- The fixed upper board of an open bookcase. It ties the two sides together and serves as a display shelf for 10 kg.
- Depths count from the case's front line. The sides stand 864 mm apart. Each has three holes of 8 mm, 12 mm deep, at depths 52, 132 and 212, level with this board's mid-plane, for stock dowels 8 × 30 mm.
- In front, a solid lipping 18 mm thick ends at depth 32 and pushes a 6 × 6 mm tongue rearwards at mid-thickness.
- Behind, the front face of a thin back panel lies at depth 241 and is nailed to this board.
- A rail stands on the rear 14 mm of the upper face. It is tied to the wall at its upper edge, 69 mm above this board, and a forward pull of 200 N at the front edge must reach it.
- Humidity varies with the season. 500 a year.

A solid board would cup, and would swell and shrink across its depth. Teak-faced plywood, 18 mm thick, doesn't. It measures 864 × 209 mm and fills the space from lipping to back.

Each end has three 8 mm holes in the middle of the thickness, with 5 mm of board above and below. They are 20 mm deep. With the 12 mm in the side, that gives 32 mm for a 30 mm dowel, so glue has room at both ends and the joint can close.

The front groove is 6.2 mm wide and 6.5 mm deep, slightly larger than the tongue for the same reason. The upper face stays plain. The rail's glue line there covers 14 × 864 mm, about 12,000 mm², so a 200 N pull shears it with under 0.02 N/mm². The pull also pries at it, as the rail is held 69 mm higher up: 200 × 69 / (864 × 14² / 6) gives about 0.5 N/mm² at the line's edge. A sound wood glue joint takes several times that.

The board is sized and grooved on a router, and the end holes are drilled in a jig.

The model, in CadQuery:

```python
"""Top."""

import cadquery as cq

WIDTH = 900
DEPTH = 245
BOARD = 18  # teak-faced plywood, bought calibrated within 0.2
INNER = WIDTH - 2 * BOARD
LIP_W = 32
GROOVE_W = 6.2
GROOVE_DEPTH = 6.5
BACK_T = 4
BACK_Y = DEPTH - BACK_T
WIRE_Y, WIRE_SPAN = 52, 160  # depth of the front dowels, and from there to the rear ones
DOWEL_D, DOWEL_L = 8, 30  # stock fluted dowels, in holes of their size
GLUE_ROOM, FACE_BORE = 1, 12  # under each end of a dowel; hole in a side
END_BORE = DOWEL_L + 2 * GLUE_ROOM - FACE_BORE
DOWEL_YS = [WIRE_Y + n * WIRE_SPAN / 2 for n in range(3)]
FROM_FRONT = (True, False, True)


def ends(length):
    """The two end faces of a piece that lies along x, looking outward."""
    return [
        cq.Workplane(cq.Plane((s * length / 2, 0, 0), (0, 1, 0), (s, 0, 0)))
        for s in (-1, 1)
    ]


front = cq.Workplane("XY", origin=(0, LIP_W, 0))
top = front.box(INNER, BACK_Y - LIP_W, BOARD, centered=FROM_FRONT).cut(
    front.box(INNER, GROOVE_DEPTH, GROOVE_W, centered=FROM_FRONT)
)
for end in ends(INNER):
    top = top.cut(
        end.pushPoints([(y, 0) for y in DOWEL_YS])
        .circle(DOWEL_D / 2)
        .extrude(-END_BORE)
    )

result = top
```
